This is the lower wall panel beside a locked door in a machine's guard. It fills an opening 730 mm wide and 780 mm high between profile bars, whose slots are 8.2 mm wide and 12.5 mm deep on all four sides. The datum is the opening's lower left corner, seen from outside. The door switch's emergency release, a 10 mm rod, passes through at 706 mm across and 740 mm up, and must move freely. The panel bears no load but a knock or a person leaning on it. The hall is at 15 to 35 °C, and people dislike rattling walls. There is one such place in each of the 15 machines built a year.

The slots can hold the panel without a screw, if it may grow. I cut it from 8 mm ABS, 751 x 803 mm. It stands on the floor of the lower slot and enters the others by 10.5 mm, which leaves 2 mm in each for growth and for soft pads against rattling. Over 20 K it grows 803 × 0.00009 × 20 = 1.4 mm.

Sheet thickness varies, and 8 mm is close to the slot's 8.2. A rebate 14 mm wide and 0.4 mm deep, milled round the inner face, leaves a 7.6 mm edge. It reaches past the slot's mouth on every side.

The release passes through a 14 mm hole, with 2 mm of play all round. ABS cuts easily and needs no paint.

CAD program (build123d, mm):

```python
"""Lock panel."""

from build123d import *

UP = (0, 0, 1)
RIGHT = (1, 0, 0)
BACK = (0, 1, 0)
CENTRE = [(0, 0)]
CUT = Mode.SUBTRACT


def grid(us, vs):
    return [(u, v) for u in us for v in vs]


def plane_of(axis, a, b):
    return {"Z": Plane.XY.offset(min(a, b)), "X": Plane.YZ.offset(min(a, b)), "Y": Plane.XZ.offset(-max(a, b))}[axis]


def slab(outline, a, b, axis="Z", r=0, mode=Mode.ADD):
    """Extrudes an outline, with corners of radius r."""
    plane = plane_of(axis, a, b)
    with BuildSketch(plane) as sketch:
        Polygon(*outline, align=None)
        if r:
            fillet(sketch.vertices(), r)
    extrude(sketch.sketch, abs(b - a), dir=plane.z_dir, mode=mode)


def rect(u0, u1, v0, v1):
    return [(u0, v0), (u1, v0), (u1, v1), (u0, v1)]


def boss(d, a, b, points=CENTRE, axis="Z", mode=Mode.ADD):
    with BuildSketch(plane_of(axis, a, b)) as sketch:
        with Locations(*points):
            Circle(d / 2)
    extrude(sketch.sketch, abs(b - a), mode=mode)


def drill(d, a, b, points=CENTRE, axis="Z"):
    boss(d, a, b, points, axis, CUT)


def at(x=0, y=0, z=0, up=UP, across=None):
    """A place whose Z points along up and whose X points along across."""
    return Plane((x, y, z), x_dir=across or (BACK if up[0] else RIGHT), z_dir=up).location


PROFILE, HALF = 40, 20
SLOT_DEPTH = 12.5
LENGTH = 4100
FRONT_X = (HALF, 1560, 2590, 3360, LENGTH - HALF)
LOW_Z = 210
MID_Z = 1030


def wall_bays(posts):
    """Each bay's place and clear width: X runs along the wall from the first post's face, and Y points into the cell."""
    spans = [(Vector(*a), Vector(*b) - Vector(*a)) for a, b in zip(posts, posts[1:])]
    return [(at(*(a + run.normalized() * HALF), across=tuple(run)), round(run.length) - PROFILE) for a, run in spans]


FRONT_BAYS = wall_bays(grid(FRONT_X, [HALF]))
(LONG_BAY, LONG), (FRONT_DOOR, FRONT_DOOR_W), (_, MEDIUM), (SIGN_BAY, SIGN_BAY_W) = FRONT_BAYS
PANEL_T = 8
IN_SLOT = 10.5
REBATE_W, REBATE_T = 14, 0.4  # round a panel's inner face: it leaves an edge that enters the slot however thick the sheet comes
PANEL_H = MID_Z - LOW_Z - PROFILE
ESCAPE_INSET, ESCAPE_Z, ESCAPE_HOLE = 24, 970, 14  # a door switch's escape release passes through the panel beside the post


def panel(width, height):
    """It stands on the floor of the lower slot, and has 2 to grow into in each of the others."""
    with BuildPart() as part:
        slab(rect(-IN_SLOT, width + IN_SLOT, -SLOT_DEPTH, height + IN_SLOT), REBATE_T, PANEL_T)
        slab(rect(REBATE_W - IN_SLOT, width + IN_SLOT - REBATE_W, REBATE_W - SLOT_DEPTH, height + IN_SLOT - REBATE_W), 0, REBATE_T)
    return part.part


blank = panel(MEDIUM, PANEL_H)
with BuildPart() as part:
    add(blank)
    drill(ESCAPE_HOLE, 0, PANEL_T, [(MEDIUM - ESCAPE_INSET, ESCAPE_Z - LOW_Z - HALF)])

result = part.part
```
